Please design the moving blade of a 12 kV knife switch. Two identical blades work as a pair, one on each side of 10 mm thick copper tongues, and share 630 A. Datum is the pivot, a 10 mm bolt with a 200 N spring of its own. The fixed jaw's centre is 280 mm away, and the jaw is 35 mm wide along the blade. An insulating link drives the pair through a 10 mm pin, 100 mm from the pivot and 25° above the line to the jaw. It pulls with up to 300 N on the pair. A second 10 mm bolt with a 16 mm spring presses the blades together with 200 N, and a sleeve on it, 16 mm across and 9 mm long, keeps them apart while they are out of the contacts; you choose this bolt's place between pivot and jaw, and the jaw should get at least 150 N. The pair swings 83° downward to an earth contact at the same radius. Indoors, 2400 blades a year.

Current sets the section. Each blade carries 315 A, and 40 x 5 mm gives 1.6 A/mm², or 2.1 A/mm² beside the clamp hole. I use hard copper so that the blade stays straight under its spring. It is laser-cut, its holes are reamed to 10.1 mm, and it is silver plated for the sliding contacts.

The strip runs from 20 mm behind the pivot to 300 mm in front, so it covers the whole 35 mm jaw. Its corners are rounded by 12 mm, which avoids sharp points at high voltage.

The clamp hole is at 238 mm. The jaw then gets 200 x 238 / 280 = 170 N, and the 16 mm spring and sleeve still clear the jaw's edge by 16 mm. The other 30 N go to the pivot, on top of the 200 N from its own spring.

An ear of the same plate carries the drive pin, with 7 mm of copper round the hole. Half the link's 300 N on 10 x 5 mm is only 3 MPa.

The part in OpenSCAD (millimetres):

```openscad
// Knife blade.

$fn = 96;

BLADE_WIDE = 40;
BLADE_THICK = 5;
BLADE_HOLE = 10.1;
KNIFE_REACH = 280;
KNIFE_PIN = 100;
KNIFE_PIN_ANGLE = 25;

O = [0, 0];

function polar(centre, radius, angle) = centre + radius * [cos(angle), sin(angle)];

module rounded_rectangle(wide, high, radius) {
    offset(r = radius)
        square([wide - 2 * radius, high - 2 * radius], center = true);
}

// Round eyes [centre, radius], each joined to the next by straight flanks.
module lever(eyes) {
    for (i = [0 : len(eyes) - 2])
        hull()
            for (eye = [eyes[i], eyes[i + 1]])
                translate(eye[0]) circle(r = eye[1]);
}

KNIFE_CLAMP = KNIFE_REACH - 42;

pin = polar(O, KNIFE_PIN, KNIFE_PIN_ANGLE);

rotate([90, 0, 90])
    linear_extrude(height = BLADE_THICK, center = true)
        difference() {
            union() {
                translate([KNIFE_REACH / 2, 0])
                    rounded_rectangle(KNIFE_REACH + BLADE_WIDE, BLADE_WIDE, 12);
                lever([[[pin[0], 0], 18], [pin, 12]]);
            }
            for (at = [O, pin, [KNIFE_CLAMP, 0]])
                translate(at) circle(d = BLADE_HOLE);
        }
```
